The handle end of the lever that sets a mower's cutting height. Distances are from the lever's shaft.

- Lower end: joined flat to a steel lever plate, at least 24 mm wide, between 60 and 130 mm.
- Two fixed stop pins meet the rod's side at 166 mm, at either end of its swing.
- Upper end: takes a push-on grip for 12 mm bar, 70 mm long with a bore 52 mm deep. It is 17 mm thick at its lower end and widens to 24 mm near the top.
- A cage tube runs alongside, its near side 39 mm outboard of the rod's axis at the plate. Fingers on the grip need 40 mm of air there.
- The shaft needs 29 N m at worst. The hand should feel about 100 N and may push with 150 N.
- Used outdoors with gloves. 300 a year.

To turn 29 N m into about 100 N, the hand must sit some 300 mm from the shaft. The rod ends at 331 mm, which puts the middle of the grip at 314 mm and the force at 92 N.

The grip fixes the diameter at 12 mm. With 150 N at the grip, the rod bends where it leaves the plate: 150 N × 184 mm = 28 N m, or 163 MPa. S355 bar leaves a factor of two.

A straight rod would leave only about 27 mm between grip and cage tube. One bend of 9° inward widens this to about 43 mm at the grip's middle and 40 mm at its lower end, which is just enough. The bend comes after 156 mm of straight rod, 216 mm from the shaft, so the stop pins meet a straight part. Its 30 mm radius is easy to form in solid bar. Both ends are chamfered by 0.5 mm, which helps the grip on.

The model, in build123d:

```python
"""Lever rod. Its origin is the middle of its lower end, 60 mm from the shaft; x runs up the lever, and z inward, away from the cage tube."""

from math import cos, radians, sin, tan
from build123d import *

LEVER_ROD_D, LEVER_STRAIGHT, LEVER_BEND, LEVER_BEND_R, LEVER_REACH = 12, 156, 9, 30, 112


def polar(radius, angle):
    return radius * cos(radians(angle)), radius * sin(radians(angle))


def lever_rod_tip():
    """The end of the rod's axis: (up the lever, inward)."""
    return Vector(LEVER_STRAIGHT, LEVER_BEND_R) + polar(LEVER_BEND_R, LEVER_BEND - 90) + polar(LEVER_REACH, LEVER_BEND)


tip = lever_rod_tip()
with BuildPart() as rod:
    with BuildLine(Plane.XZ) as path:
        FilletPolyline((0, 0), (LEVER_STRAIGHT + LEVER_BEND_R * tan(radians(LEVER_BEND / 2)), 0), (tip.X, tip.Y), radius=LEVER_BEND_R)
    with BuildSketch(Plane.YZ):
        Circle(LEVER_ROD_D / 2)
    sweep(path=path.line)
    chamfer([e for f in rod.faces().filter_by(GeomType.PLANE) for e in f.edges()], 0.5)

result = rod.part
```
